An actuator tilts the water nozzle of a firefighting robot. Its rear eye hangs on a pin between two of these parts, one on each side of a post.

Positions from the pin's axis:
- Post: aluminium box tube, 50 mm fore and aft and 20 mm across. Its top is 40 mm below the pin; it reaches from 9 mm ahead of the pin to 41 mm behind.
- Actuator: eye 19.6 mm wide on an 8 mm pin; its housing starts 21 mm ahead of the pin and is wider than the post.
- Force: up to 1.4 kN shared by the pair, push or pull, along a line 17 to 29° below level toward the front.
- An M4 screw for a cable clip sits 19.5 mm behind and 51 mm below the pin.
- Open to water and embers. 400 a year.

One flat plate does the job: laser-cut from 8 mm 6061-T6, the same alloy as the post, and welded to its side. The post is 20 mm wide, so the pair stands just wide enough for the 19.6 mm eye.

The foot overlaps the post by 22 mm in height and 37 mm in length. From there the plate narrows to a round end of 10 mm radius at the pin, well short of the actuator's housing.

Each plate takes 700 N. At the top of the post that bends it with about 30 N·m; over 8 × 37²/6 = 1,825 mm³ the stress is 16 MPa. This is low on purpose, because the weld softens the alloy there. The pin presses on its hole with 700/(8 × 8) = 11 MPa.

Welding would pull two finished holes out of line, so both are drilled and reamed together afterwards. The clip's M4 hole is tapped through the foot.

The part in OpenSCAD (millimetres):

```openscad
// Post ear, drawn flat: the origin lies on the pin's axis, x runs to the rear and y up.
//
// ANCHOR (the pin), POST_TOP and POST_CLIP are places on the robot, with z up from the floor.

$fn = 96;
eps = 0.01;

CLIP_SCREW = 10.5;

RISER_Y = 10;
EAR_T = 8;
EAR_R = 10;
CLEVIS_PIN = [8, 40];  // diameter, length
ANCHOR = [67, 0, 358];
POST_TOP = 318;
POST_CLIP = [ANCHOR.x + 9, RISER_Y + EAR_T, POST_TOP - 11];  // holds the actuator's cable
POST_EAR_HOLES = [  // place, diameter
    [[0, 0], CLEVIS_PIN[0]],  // reamed
    [[POST_CLIP.x + CLIP_SCREW - ANCHOR.x, POST_CLIP.z - ANCHOR.z], 4],  // tapped
];

function polar(radius, angle) = radius * [cos(angle), sin(angle)];

// Angle at which the line from a corner touches the round end, on the side s.
function touch(eye, corner, s) =
    let (d = corner - eye)
    atan2(d.y, d.x) + s * acos(EAR_R / norm(d));

module drill(holes) {
    for (h = holes)
        translate([h[0].x, h[0].y, -eps])
            cylinder(d = h[1], h = EAR_T + 2 * eps);
}

// A plate that rises from the corners foot to a round end about eye.
module ear(eye, foot, holes) {
    start = touch(eye, foot[len(foot) - 1], 1);
    end = touch(eye, foot[0], -1) + 360;
    steps = ceil($fn * (end - start) / 360);
    round_end = [for (i = [0:steps]) eye + polar(EAR_R, start + (end - start) * i / steps)];

    difference() {
        linear_extrude(EAR_T)
            polygon(concat(foot, round_end));
        drill(holes);
    }
}

module post_ear() {
    low = POST_TOP - ANCHOR.z;
    ear([0, 0], [[-3, low], [-3, low - 22], [34, low - 22], [34, low]], POST_EAR_HOLES);
}

post_ear();
```
